Each of a bandsaw's two doors is held shut by a round knob on the frame. The knob is a cup, open towards the frame; its rim closes round a catch on the door's edge. Design that catch.

- Datum: the knob's axis, and the frame's outer side face.
- The door's edge is 1.2 mm steel and stands 4 mm inside the side face. Its flat is about 14 mm wide.
- The catch's axis is 29.8 mm from the knob's axis, and parallel to it.
- The cup's rim has an inner radius of 33 mm at its mouth, narrowing to 32.8 mm at the bottom. Its hollow runs from 1.8 to 12.8 mm outside the side face.
- A gap in the rim, 16 mm wide, lets the catch out.
- Someone may pull the shut door with 200 N.
- It must not work loose. 800 are needed a year.

A plain stepped pin does this: S235, turned from bar, welded to the door and painted with it. Welding can't shake loose, and 1.2 mm sheet would hold no useful thread.

The foot is 12 mm across, which fits the 14 mm flat and leaves an edge for the weld. It is 4 mm long, so it fills the gap between door and side face, and the thin part starts level with the frame.

The pin itself is 6 mm in diameter. Its outside reaches 32.8 mm from the knob's axis, 0.2 mm inside the rim at its mouth and about 0.06 mm at the pin's tip, so the door hardly rattles. It is 10 mm long, which leaves 2.8 mm to the bottom of the cup. With 200 N at its very tip, the bending stress at the step is 200 x 10 / 21.2 = 94 MPa, well under the steel's 235 MPa. Both ends have 0.5 mm chamfers.

The part in OpenSCAD (millimetres):

```openscad
// Catch pin. Its foot stands on the door's edge at z = 0, 4 mm inside the frame's side face; z points outwards.

$fn = 96;

catch_d = 6;
catch_h = 10;
foot_d = 12;
foot_h = 4;
chamfer = 0.5;

// Steps along z, with both ends chamfered.
rotate_extrude()
    polygon([
        [0, 0],
        [foot_d / 2 - chamfer, 0],
        [foot_d / 2, chamfer],
        [foot_d / 2, foot_h],
        [catch_d / 2, foot_h],
        [catch_d / 2, foot_h + catch_h - chamfer],
        [catch_d / 2 - chamfer, foot_h + catch_h],
        [0, foot_h + catch_h]
    ]);
```
